Across the bottom of a small tracked carrier's open hull, this member ties the two sides together and holds up the floor sheet. It fits between two upright walls 512 mm apart and is welded to both. Its underside is level with the walls' lower edge, where a 3 mm floor sheet is fixed by ST4.8 × 16 tapping screws 150 mm each side of the middle; on top, the same screws hold 3 mm thick cable clips 50 mm each side of the middle. Nothing is carried on the floor, but allow 500 N from a knee during service. The hull is open to rain and mud, and 72 are needed a year.

The rail is a plain beam with screws entering from both faces, so I saw it from 70 × 20 × 3 mm box tube in 6063-T6 and drill it in a jig. The 3 mm wall gives an ST4.8 screw nearly two pitches of thread in a 3.8 mm pilot.

The screws settle the height. Behind 3 mm of sheet or clip, 13 mm of screw enters the tube, and the far wall begins at 17 mm, so the tips stay 4 mm clear. A 15 mm tube would be struck.

For the knee, 500 N at mid-span gives 500 × 512 / 4 = 64 N m. Over 3.2 cm³ that is 20 MPa. The length is 512 mm with square ends for welding. Two pilots lie in the underside and two in the top.

CAD program (build123d, mm):

```python
"""Floor rail."""

from build123d import *

FRAME_Y = 326
TUBE = 70
TUBE_R = 3
WALL = 3
FLOOR_RAIL_H = 20
INNER_Y = FRAME_Y - TUBE
PILOT = 3.8
FLOOR_SCREW_Y = 150
LOOM_CLIP_Y = 50
UP = Vector(0, 0, 1)
DOWN = Vector(0, 0, -1)
BASE = (Align.CENTER, Align.CENTER, Align.MIN)


def drill(holes):
    """Cuts holes given as (mouth, direction, diameter, depth)."""
    for mouth, along, d, depth in holes:
        with Locations(Plane(mouth, z_dir=along)):
            Cylinder(d / 2, depth, align=BASE, mode=Mode.SUBTRACT)


def box_section(plane, w, h, wall, r=TUBE_R):
    with BuildSketch(plane) as section:
        RectangleRounded(w, h, r) if r else Rectangle(w, h)
        Rectangle(w - 2 * wall, h - 2 * wall, mode=Mode.SUBTRACT)
    return section.sketch


def wall_hole(mouth, along, d=PILOT, wall=WALL):
    return (mouth, tuple(along), d, wall + 1)


FLOOR_PILOTS = [wall_hole((s * FLOOR_SCREW_Y, 0, -FLOOR_RAIL_H / 2), UP) for s in (-1, 1)]
FLOOR_RAIL_HOLES = FLOOR_PILOTS + [wall_hole((s * LOOM_CLIP_Y, 0, FLOOR_RAIL_H / 2), DOWN) for s in (-1, 1)]
length = 2 * INNER_Y
height = FLOOR_RAIL_H
wall = WALL
holes = FLOOR_RAIL_HOLES

with BuildPart() as tube:
    extrude(box_section(Plane.YZ, TUBE, height, wall), length / 2, both=True)
    drill(holes)

result = tube.part
```
